Two toothed belts lie side by side along the back of a curved aluminium beam and drive it. At each end of the beam one part has to hold the ends of both belts against pull.

- Seat: a round socket in the floor of the belts' groove, 70 mm in diameter and 8 mm deep. It then narrows as a 118 degree cone to a 40 mm hole. The floor is curved along the belts, at a radius of 981 mm, and the depth is taken at the socket's axis. The groove is 66 mm wide, so the socket also cuts 2 mm into each of its walls.
- Belts: 30 mm wide, centred 17 mm either side of the socket's axis, 5 mm tooth pitch, teeth 3 mm wide and 2 mm high, facing the floor.
- A separate clamp plate presses the belts down from above.
- Pull: 930 N steady and 2.0 kN at peak, along the belts. One belt may have to take it all.
- The anchor may not stand more than 2.5 mm above the groove's floor.
- 200 a year.

The socket is round and ends in a drill's cone, so the natural part is a turned plug. I make it from S235 bar, then mill the grooves across its face.

The plug is 69.6 mm in diameter and keeps 0.2 mm from the socket at wall and shoulder, for adhesive. The adhesive isn't left to carry the pull alone: the plug's side bears on the socket wall. The curved floor leaves 7.2 mm of depth at the ends, so that is 2,000/(69.6 x 7.2) = 4.0 MPa.

If one belt takes it all, it pulls 17 mm off the axis and also turns the plug, with 2,000 x 17 = 34 N m. A round wall doesn't resist that, but the adhesive does. On the plug's side alone it sees 34,000/(3.14 x 69.6 x 7.2 x 34.8) = 0.6 MPa at peak and 0.3 MPa steady, where elastic polyurethane shears at about 2 MPa.

The face stands 2 mm above the floor at the plug's axis. Fourteen grooves at 5 mm pitch, 2 mm deep and all but the outermost two 3 mm wide, take the teeth and leave ribs 2 mm wide. One belt covers about 1,700 mm² of the face. That gives 1,700/5 x 2 = 680 mm² of rib flank, which sees 3 MPa at peak. The clamp only has to keep the teeth from climbing out.

The outermost groove at each end is widened outward to 4 mm, so that it runs out through the rim. At 3 mm it would leave a lip there, 0.8 mm thick at most and tapering to nothing. The belts' teeth would bend its thin ends, and it would stand 2.6 mm above the curved floor, 0.1 mm more than allowed. Without the lips, the ribs stand 2.5 mm above the floor at most. They lose under 2% of their flank, which still sees 3 MPa.

CAD program (CadQuery, mm):

```python
"""Belt anchor. Lies in the floor of the belt's groove; the clamp keeps the belt's teeth between its ribs.

Drawn upside down: z = 0 is the groove's floor at the socket's axis, z points into the beam, and x runs along the belts.
"""

import math
import cadquery as cq

GLUE_GAP = 0.2  # elastic polyurethane, which lets steel and aluminium grow apart
BELT_TOOTH_W, BELT_TOOTH_H = 3, 2
END_GROOVE_W = 4  # the outermost grooves run out through the rim, and leave no thin lip there
BELT_ANCHOR_D, BELT_ANCHOR_T, BELT_ANCHOR_TIP, DRILL_POINT = 70, 8, 40, 118
BELT_PITCH = 5


def anchor_profile(gap, proud):
    """A plug that ends in the cone which a drill leaves."""
    radius, tip_radius, shoulder = BELT_ANCHOR_D / 2 - gap, BELT_ANCHOR_TIP / 2, BELT_ANCHOR_T - gap
    depth = shoulder + (radius - tip_radius) / math.tan(math.radians(DRILL_POINT / 2))
    return [(0, -proud), (radius, -proud), (radius, shoulder), (tip_radius, depth), (0, depth)]


def anchor_grooves():
    count = BELT_ANCHOR_D // BELT_PITCH
    return [BELT_PITCH * (k - (count - 1) / 2) for k in range(count)]


def grooves(xs, width):
    """Cutters for grooves along y, centred on xs."""
    return (
        cq.Workplane("XY", origin=(0, 0, -BELT_TOOTH_H))
        .pushPoints([(x, 0) for x in xs])
        .rect(width, BELT_ANCHOR_D)
        .extrude(BELT_TOOTH_H)
    )


end_groove = anchor_grooves()[-1] + (END_GROOVE_W - BELT_TOOTH_W) / 2
anchor = (
    cq.Workplane("XZ")
    .polyline(anchor_profile(GLUE_GAP, BELT_TOOTH_H))
    .close()
    .revolve(360, (0, 0), (0, 1))
    .cut(grooves(anchor_grooves()[1:-1], BELT_TOOTH_W))
    .cut(grooves([-end_groove, end_groove], END_GROOVE_W))
)

result = anchor
```
